- Catches leaks under a detector's flow cell, drains them and carries the leak sensor.
- Datum: x = 0 at the left side of the hood round the cell, y = 0 on the inside of the case's front wall, z = 0 at the hood's lower edge.
- The hood is 102 wide and reaches back to y = 92.5. Drops run down its walls.
- Front wall: 3.4 mm holes at x = 11 and 91, z = -14.
- Drain: an M5 hose barb points down over a hole in the case floor at x = 56, y = 72.5.
- Sensor: optical, 8 x 7 x 23, lying flat on one M3 screw.
- A 12 mm pillar stands behind, its axis at x = 79, y = 109.5 and its front at y = 103.5. Keep above z = -28.
- Leak: up to 101 mL/min, from both pumps at full speed, of methanol, acetonitrile or water until the pumps stop.
- 50 a year.

At 101 mL/min, the pan should hold about a minute's flow in case the drain is slow. The pocket is 106 x 91 mm and 9 mm deep, which makes 87 mL, or 52 s. It reaches 2 mm beyond the hood at both sides and at the back, so drops from the hood's walls fall inside. The rim stops 0.5 mm under the hood.

I mill it from one block of acetal: no seam can leak, and the listed solvents don't attack it. The floor is 9 mm thick because the two front screws run into its edge, 10 mm deep, at z = -14. The same thickness gives the drain's M5 thread its length and lets the sensor's M3 thread end blind.

The sensor lies on the pocket's floor and so reports a shallow puddle. Outside, the pan is 114 x 98.5 x 18 mm and clears the pillar by 5 mm.

The model, in build123d:

```python
"""Drip pan, placed as in its case: the brief's datum lies at x = 54, y = 37.52, z = 42.5 here."""

import math
from build123d import *

SHEET = 1.52
UNF10, UNF14 = 4.83, 6.35  # 10-32 high-pressure port, 1/4-28 low-pressure port
PITCH = {3: 0.5, 4: 0.7, 5: 0.8, 6: 1, 8: 1.25, 10: 1.5, UNF10: 0.794, UNF14: 0.907}
CONE_D = (3.2, 2)
CLEAR = {3: 3.4, 4: 4.5, 5: 5.5, 6: 6.6, 8: 9}
LEAD_IN = 0.4


def grid(first, second):
    return [(a, b) for a in first for b in second]


def about(middle, size):
    return middle - size / 2, middle + size / 2


CASE_FRONT = 36
OPTICS_AT = (85, 205, 85)
OPTICS_SIZE = (130, 150)
BAY_X = (54, 156)
BAY_Y = (CASE_FRONT + 2, OPTICS_AT[1] - OPTICS_SIZE[1] / 2)
PAN_SCREWS = grid(about(sum(BAY_X) / 2, 80), [28.5])
PAN_Z = (24, 42)
PAN_FLOOR = 33
PAN_DRAIN = (110, 110)
PAN_SENSOR = (78, 110)
ADD, CUT = Mode.ADD, Mode.SUBTRACT
WAY = {"x": Vector(1, 0, 0), "y": Vector(0, 1, 0), "z": Vector(0, 0, 1)}
MIDDLE = [(0, 0)]


def spot(axis, level, at=(0, 0)):
    """The point at that level of an axis; at: its two other coordinates, in the order x, y, z."""
    return Vector(*{"x": (level, *at), "y": (at[0], level, at[1]), "z": (*at, level)}[axis])


def across(axis, level):
    return {"x": Plane.YZ, "y": Plane.XZ, "z": Plane.XY}[axis].offset(-level if axis == "y" else level)


def prism(axis, span, corners, mode=ADD):
    """Extrudes an outline of corners (a, b) or (a, b, radius)."""
    with BuildSketch(across(axis, span[0])) as outline:
        Polygon(*[c[:2] for c in corners], align=None)
        for c in corners:
            if len(c) > 2 and c[2]:
                fillet(outline.vertices().sort_by_distance((*c[:2], 0))[0], c[2])
    extrude(outline.sketch, span[1] - span[0], WAY[axis], mode=mode)


def block(x, y, z, r=0, axis="z", mode=ADD):
    """A block between two sizes on each axis; r rounds the edges along one of them."""
    span, a, b = {"x": (x, y, z), "y": (y, x, z), "z": (z, x, y)}[axis]
    prism(axis, span, [(a[0], b[0], r), (a[1], b[0], r), (a[1], b[1], r), (a[0], b[1], r)], mode)


def inset(span, by):
    return span[0] + by, span[1] - by


def hole(axis, d, span, spots=MIDDLE, kind="through", pitch=None, frame=Location()):
    """Holes from the first level to the second. kind: through, point (blind, as drilled), flat (counterbore), sink (countersunk for a screw of size d),
    tap (blind), tap flat (a port with a flat floor), tap through, fit (a blind H7 seat), fit through, cone (a steel ferrule's seat),
    ream (a blind sealing bore), flare (a pointed seat or lead-in) or fine (a passage drilled on from a floor)."""
    depth, p = abs(span[1] - span[0]), pitch or PITCH.get(d, 0)
    core = round(d - p, 1)
    side = {"through": lambda: [(d, 0), (d, depth), (0, depth)],
            "flat": lambda: [(d, 0), (d, depth), (0, depth)],
            "ream": lambda: [(d, 0), (d, depth), (0, depth)],
            "point": lambda: [(d, 0), (d, depth), (0, depth + 0.18 * d)],
            "fine": lambda: [(d, 0), (d, depth), (0, depth + 0.18 * d)],
            "cone": lambda: [(d, 0), (CONE_D[1], depth), (0, depth)],
            "flare": lambda: [(d, 0), (0, depth)],
            "sink": lambda: [(2.24 * d + 0.1, 0), (CLEAR[d], (2.24 * d + 0.1 - CLEAR[d]) / 2), (CLEAR[d], depth), (0, depth)],
            "tap": lambda: [(d, 0), (d, depth), (core, depth), (core, depth + 3 * p), (0, depth + 3 * p + 0.18 * core)],
            "tap flat": lambda: [(d, 0), (d, depth), (core, depth), (core, depth + 2 * p), (0, depth + 2 * p)],
            "tap through": lambda: [(d, 0), (d, depth), (0, depth)],
            "fit": lambda: [(d + 2 * LEAD_IN, 0), (d, LEAD_IN), (d, depth), (0, depth)],
            "fit through": lambda: [(d + 2 * LEAD_IN, 0), (d, LEAD_IN), (d, depth), (0, depth)]}[kind]()
    cutter = Solid.revolve(Face(Wire.make_polygon([(0, 0, 0), *[(dia / 2, 0, z) for dia, z in side]])), 360, Axis.Z)
    way = WAY[axis] * math.copysign(1, span[1] - span[0])
    add([frame * Plane(spot(axis, span[0], s), z_dir=way).location * cutter for s in spots], mode=CUT)


front = CASE_FRONT + SHEET
with BuildPart() as pan:
    block(inset(BAY_X, -6), (front, BAY_Y[1] + 6), PAN_Z, 3)
    block(inset(BAY_X, -2), (front + 3, BAY_Y[1] + 2), (PAN_FLOOR, PAN_Z[1]), 5, mode=CUT)
    hole("z", 5, (PAN_Z[0], PAN_FLOOR), [PAN_DRAIN], "tap through")
    hole("z", 3, (PAN_FLOOR, PAN_FLOOR - 6), [PAN_SENSOR], "tap")
    hole("y", 3, (front, front + 10), PAN_SCREWS, "tap")

result = pan.part
```
